Inside an air impact wrench a rotating cage carries one rocking hammer, the dog, which strikes the drive shaft's jaw once a turn, in either direction. Datum: the dog's pivot, 34 mm from the tool axis; z = 0 at the jaw's front end, rearward.

- Jaw: z = 0 to 37.6, 25 mm outer radius. Its flanks are 20 mm arcs about the pivot at the moment of striking.
- Behind it a 27 mm tail on the tool axis.
- Cage: a groove of 7 mm radius about the pivot, running on through an end wall at z = 55 to 62. Inside, on the dog's side, it is open to about 35.6 mm from the tool axis.
- Front ring: a 10.4 mm hole on the pivot, forward from z = -0.2.
- Drive cam: z = 37.8 to 54.8, with a 12.3 mm notch whose floor is 17.6 mm from the tool axis; as far as z = 45.8 its whole dog side, notch floor included, is cut down to a flat 10 mm from the tool axis.
- Rocking: 11 degrees each way.
- Blow 120 kN; cam on dog up to 26 kN.
- Greased. 3,000 a year.

The 120 kN should go straight into the cage, so the dog has no pin. Its round back, 13.9 mm across, beds in the cage's groove: 120,000 / (13.9 x 37.6) = 230 MPa, nominally. The end trunnions are slack: they locate it, and the front one takes the ring round.

Each striking face is a 20 mm arc about the pivot, matching the jaw, so contact is flat at any depth. Rocked in, the rounded tip reaches about 19 mm from the tool axis and overlaps the jaw by some 6 mm; rocked out, it just clears. Both sides are alike, for reverse.

An arch between the wings rides over the jaw. Behind the jaw's end a 2.5 mm bridge closes the arch and joins the wings. The 12 mm round tang grows out of it with a 4 mm root radius, because it takes the cam's shock.

It is milled from 16MnCr5 bar, wings from the front and tang from the rear, then carburised for hard faces on a tough core.

The model, in CadQuery:

```python
"""Dog."""

from math import cos, radians, sin, sqrt
import cadquery as cq

X_DOG = 55.2
X_CAM = 93
END_PLAY = 0.2
JAW_R = 25
CRADLE_R = 7
FACE_R = 20
FACE_ANGLES = (36, 68.6)
DOG_ARCH = 7.6
DOG_EDGE_R = 1.2
DOG_THROAT_R = 6.5
DOG_WAIST = 2.5
DOG_BACK_R, FRONT_PIN_R, REAR_PIN_R, TRUNNION_L = CRADLE_R - 0.07, 5, CRADLE_R - 0.15, 7  # the trunnions are slack, and take none of the blow
TANG_R, TANG_AT, TANG_FILLET = 6, 10, 4  # the cam rocks the dog off a stalled jaw at a friction of up to 0.25
BRIDGE_GAP, BRIDGE_T, BRIDGE_DEPTH, BRIDGE_FILLET = 1.5, 2.5, 17.5, 1  # a bridge closes the arch behind the jaw's end, and roots the tang in both wings
CAM_T = 17
ARCH_L, DOG_L = X_CAM - END_PLAY + BRIDGE_GAP - X_DOG, X_CAM + CAM_T - X_DOG
WING_L = ARCH_L + BRIDGE_T


def polar(r, angle):
    return r * cos(radians(angle)), r * sin(radians(angle))


def room_round(section, floor, length, r):
    """What is cut away round a section, from a floor that meets it in a radius."""
    room = (
        cq.Workplane("XY")
        .box(4 * JAW_R, 4 * JAW_R, abs(length), centered=(True, True, False))
        .cut(section)
    )
    floor_face = room.faces("<Z" if length > 0 else ">Z").val()
    room = room.newObject(floor_face.innerWires()[0].Edges()).fillet(r)
    return room.translate((0, 0, min(floor, floor + length)))


def dog_section(arch=DOG_ARCH):
    """About the pivot: the round back, a striking face each side, an arch that rides over the anvil, shoulders that stop on the cage."""
    tip, shoulder = (polar(FACE_R, angle - 90) for angle in FACE_ANGLES)
    face = polar(FACE_R, sum(FACE_ANGLES) / 2 - 90)
    # the throat is where the line from the waist to the shoulder leaves the round back
    slope = (shoulder[1] + DOG_WAIST) / shoulder[0]
    x = (slope * DOG_WAIST + sqrt((1 + slope**2) * DOG_BACK_R**2 - DOG_WAIST**2)) / (1 + slope**2)
    throat = (x, slope * x - DOG_WAIST)
    return (
        cq.Workplane("XY")
        .moveTo(*throat)
        .lineTo(*shoulder)
        .threePointArc(face, tip)
        .threePointArc((0, -arch), (-tip[0], tip[1]))
        .threePointArc((-face[0], face[1]), (-shoulder[0], shoulder[1]))
        .lineTo(-throat[0], throat[1])
        .threePointArc((0, DOG_BACK_R), throat)
        .close()
        .extrude(DOG_L)
        .edges("|Z").edges("not >Y").fillet(DOG_EDGE_R)
        .edges("|Z").edges(">Y").fillet(DOG_THROAT_R)
    )


def tang_section():
    """The dog's rear end, which lies in the cam's notch."""
    y = -(TANG_AT**2 + REAR_PIN_R**2 - TANG_R**2) / (2 * TANG_AT)
    x = sqrt(REAR_PIN_R**2 - y**2)
    return (
        cq.Workplane("XY")
        .moveTo(x, y)
        .threePointArc((0, REAR_PIN_R), (-x, y))
        .threePointArc((0, -TANG_AT - TANG_R), (x, y))
        .close()
        .extrude(DOG_L)
        .edges("|Z").fillet(DOG_THROAT_R)
    )


ahead = room_round(dog_section(), ARCH_L, -DOG_L, BRIDGE_FILLET)
behind = room_round(tang_section(), WING_L, DOG_L, TANG_FILLET)
dog = dog_section(BRIDGE_DEPTH).cut(ahead).cut(behind)
for r, z in ((FRONT_PIN_R, -TRUNNION_L), (REAR_PIN_R, DOG_L)):
    trunnion = (
        cq.Workplane("XY", origin=(0, 0, z))
        .circle(r)
        .extrude(TRUNNION_L)
        .rotate((0, 0, 0), (0, 0, 1), -90)
    )
    dog = dog.union(trunnion)

result = dog
```
